Identity label for the top of a small steering servo, read by racers and handled with greasy fingers.

- It sticks to a moulded nylon panel. Taking the panel's middle line as y = 0 and the case's middle as x = 0, the panel is 10.1 mm wide over its edges, which are rounded at 0.4 mm. Its sides lean in by 6°, so that 9.4 mm of the width is flat.
- Along x the flat runs from −9.7 mm, where a ramp begins, to −0.25 mm, where a round lobe stands up.
- Nothing may catch on carpet or fingers at the corners.
- No load; indoor use, dust and grease.
- 12,000 a year.

Grease and handling rule out paper, so this is polyester film, 0.1 mm thick, self-adhesive and cut on a steel-rule die.

I make it 8 mm long and centre it at x = −4.7 mm. It then ends 0.45 mm short of the lobe and 1 mm short of the ramp, enough for placing by hand.

The width is 8.5 mm, which leaves 0.45 mm of flat at each side for placing by hand. A width of 9.8 mm would give the print more room, but take each long edge about 0.2 mm onto the panel's radius, where the surface has dropped by only about 0.05 mm. The film would not follow that: polyester yields at about 100 MPa, so a lasting bend takes 100 × 0.1² / 4 = 0.25 N mm per mm of edge, while adhesive that holds 0.5 MPa over 0.2 mm gives only 0.5 × 0.2² / 2 = 0.01 N mm. Both long edges would therefore stand free, where a fingernail catches and grease creeps under. Adhesion at the edges is still worth checking on the first lot. Corners of 0.5 mm radius give a fingernail less to lift.

The part in build123d (millimetres):

```python
"""Label, drawn from the middle of its adhesive side, which goes at x = -4.7, y = 0 on the panel."""

from build123d import *

LABEL_LENGTH = 8
LABEL_WIDTH = 8.5  # stays on the panel's flat, which is 9.4 wide
LABEL_THICK = 0.1
LABEL_CORNER = 0.5

with BuildPart() as label:
    with BuildSketch():
        RectangleRounded(LABEL_LENGTH, LABEL_WIDTH, LABEL_CORNER)
    extrude(amount=LABEL_THICK)

result = label.part
```
